Two lidded microplates are kept at 37 °C, within 1 K, in a well on top of a washer. This part is the well's floor and passes on the heat of a 15 W mat, 120 x 170 mm, glued under it.

Datum is the well's centre; y runs back. The plates lie one behind the other, long sides across. Each is 127.76 x 85.48 mm outside its skirt, with 3.2 mm corners, and about 122 x 79.9 mm inside it. The wells cover 107 x 71 mm, and their undersides are 2.45 mm above the skirt's foot.

The well's opening is 155 x 194 mm; a 4 mm wide seal runs round it. Case posts take screws from below at x ±50, y ±105. The lid's two lugs stand on the floor at x ±63.5, y 106, with M3 screws from below, and a case rib bears on it at y 111. There is room to x ±85 and y ±120, and a partition at x -78 limits the thickness to 6.5 mm. Quantity: 1,000 a year.

Even warmth needs metal that spreads heat and touches the wells. On a flat floor the plates would stand on their skirts, with 2.45 mm of air under the wells. So each plate gets a groove for its skirt, 3 mm deep, round a pad of 110 x 74 mm. The wells rest on the pad, and the skirt hangs 0.55 mm clear.

The part is 6061 aluminium, 5 mm thick, which leaves 2 mm under the grooves and 1.5 mm to the partition. The blank is lasered, then the grooves are milled from above only; the underside stays flat for the mat.

The grooves measure 128.4 x 86.2 mm outside, 0.32 and 0.36 mm a side more than a plate, with 1.5 mm chamfers to lead it in. They lie at y ±47, which leaves a ridge between the plates.

At 163 x 226 mm the plate covers the seal's width and reaches under the rib behind the lugs. Six 3.4 mm holes take the screws.

CAD program (CadQuery, mm):

```python
"""Heat plate. Two SBS nests: each is a groove for the plate's skirt, round a pad."""

import cadquery as cq

LID_Y = 195
LID_L = 218
WELL_W = 155
HEAT_T, HEAT_NESTS, HEAT_NEST_R, HEAT_PAD, HEAT_LEAD_IN = 5, (-47, 47), 2.6, (110, 74, 2), 1.5  # the wells stand on pads inside the plates' skirts
FOAM_W = 4
HEAT_SCREWS = [(x, y) for x in (-50, 50) for y in (-105, 105)]
KNUCKLE_R = 3
LID_AXIS_Y = LID_Y + LID_L / 2 - KNUCKLE_R
LID_LUGS = (-63.5, 63.5)
NEST_L = 128.4
NEST_W = 86.2
NEST_DEPTH = 3


def heat_plate_blank():
    return (
        cq.Workplane("XY")
        .box(WELL_W + 2 * FOAM_W, 2 * HEAT_SCREWS[-1][1] + 16, HEAT_T, centered=(True, True, False))
        .edges("|Z")
        .fillet(6)
    )


def heat_plate_holes():
    return HEAT_SCREWS + [(x, LID_AXIS_Y - LID_Y) for x in LID_LUGS]


def nest_blocks(length, width, radius):
    """Rounded blocks, one per nest, from the groove's floor to the plate's top."""
    return (
        cq.Workplane("XY", origin=(0, 0, HEAT_T - NEST_DEPTH))
        .pushPoints([(0, y) for y in HEAT_NESTS])
        .box(length, width, NEST_DEPTH, centered=(True, True, False))
        .edges("|Z")
        .fillet(radius)
    )


# pockets with a lead-in round their rims
inside = (WELL_W / 2, HEAT_SCREWS[-1][1])
plate = (
    heat_plate_blank()
    .cut(nest_blocks(NEST_L, NEST_W, HEAT_NEST_R))
    .faces(">Z")
    .edges(cq.selectors.BoxSelector((-inside[0], -inside[1], 0), (inside[0], inside[1], 2 * HEAT_T)))
    .chamfer(HEAT_LEAD_IN)
)

# pads, then the screw and lug holes
plate = (
    plate.union(nest_blocks(*HEAT_PAD))
    .faces(">Z")
    .workplane(origin=(0, 0, HEAT_T))
    .pushPoints(heat_plate_holes())
    .hole(3.4)
)

result = plate
```
